Camera housings on a tunnel robot pass close above lamps and warm pipes. Give each a shield that keeps radiant heat and knocks off its underside and the lower part of its outer side.

The housing is a box 72 mm wide and 78 mm high with 8 mm corner radii. Two M3 threads lie in its underside, on the middle line and 90 mm apart. From the point midway between them, the housing reaches 72 mm forward and 66 mm back. The shield is to stand off by 3 mm for air, on spacers, and to reach past both ends.

A fixed casing runs 3 mm from the housing's inner side, so keep the shield out of that gap. Each robot has a left and a right housing, mirror images of each other, and stores wants a single part number. 240 a year, in damp air.

A single part number for left and right rules out anything that differs front to back. I make the shield symmetrical about the point midway between the screws: 154 mm long, with two 3.4 mm holes 45 mm either side. Turned end for end, it fits the other housing. It then stands 5 mm past the front and 11 mm past the back.

It is 2 mm aluminium 5052, laser-cut and bent once. The inside radius of 8 mm matches the housing's corner. The floor lies 3 mm under the housing, and the upright leg stands 3 mm off its outer side and rises 23 mm from the shield's underside.

The inner edge stops 3 mm short of the housing's inner side, so it never enters the gap to the casing. White powder coating reflects the lamps' light and stands the damp.

The model, in build123d:

```python
"""Sunshield. It covers a pod's underside and the foot of its outer side; turned end for end it fits the other pod.

A pod is a camera housing. The origin lies at its mid-height, 39 above the point midway between the two threads in its underside.
"""

from build123d import *

POD_W = 72
POD_H = 78
POD_R = 8
POD_WALL = 3
SHIELD_T = 2
SHIELD_L = 154
SHIELD_EDGE = -21
SHIELD_GAP = 3
SHIELD_SCREW = 45
CLEARANCE = {1.6: 1.8, 3: 3.4, 4: 4.5, 5: 5.5, 6: 6.6, 8: 9}
UP = (0, 0, 1)
SIDES = (-1, 1)
STANDING = (Align.CENTER, Align.CENTER, Align.MIN)


def facing(way, *points):
    """Places on a face whose outward normal is way: the mouths of holes, or the seats of screws."""
    return [Plane(origin=point, z_dir=way).location for point in points]


def disc(d, z0, z1, mode=Mode.ADD):
    with Locations((0, 0, z0)):
        Cylinder(d / 2, z1 - z0, align=STANDING, mode=mode)


def drilled(mouths, d, depth):
    with Locations(*mouths):
        disc(d, -depth, 0, Mode.SUBTRACT)


def bent_section(plane, t, radius, *points):
    """The section of a bent sheet from the corners of its middle line."""
    with BuildSketch(plane) as section:
        with BuildLine():
            FilletPolyline(*points, radius=radius + t / 2)
        trace(line_width=t)
    return section.sketch.clean()


SHIELD_FLOOR = -POD_H / 2 - SHIELD_GAP

y, z = -POD_W / 2 - SHIELD_GAP - SHIELD_T / 2, SHIELD_FLOOR - SHIELD_T / 2
with BuildPart() as shield:
    extrude(bent_section(Plane.YZ, SHIELD_T, POD_R, (y, SHIELD_EDGE), (y, z), (POD_W / 2 - POD_WALL, z)), amount=SHIELD_L / 2, both=True)
    drilled(facing(UP, *[(s * SHIELD_SCREW, 0, SHIELD_FLOOR) for s in SIDES]), CLEARANCE[3], SHIELD_T)

result = shield.part
```
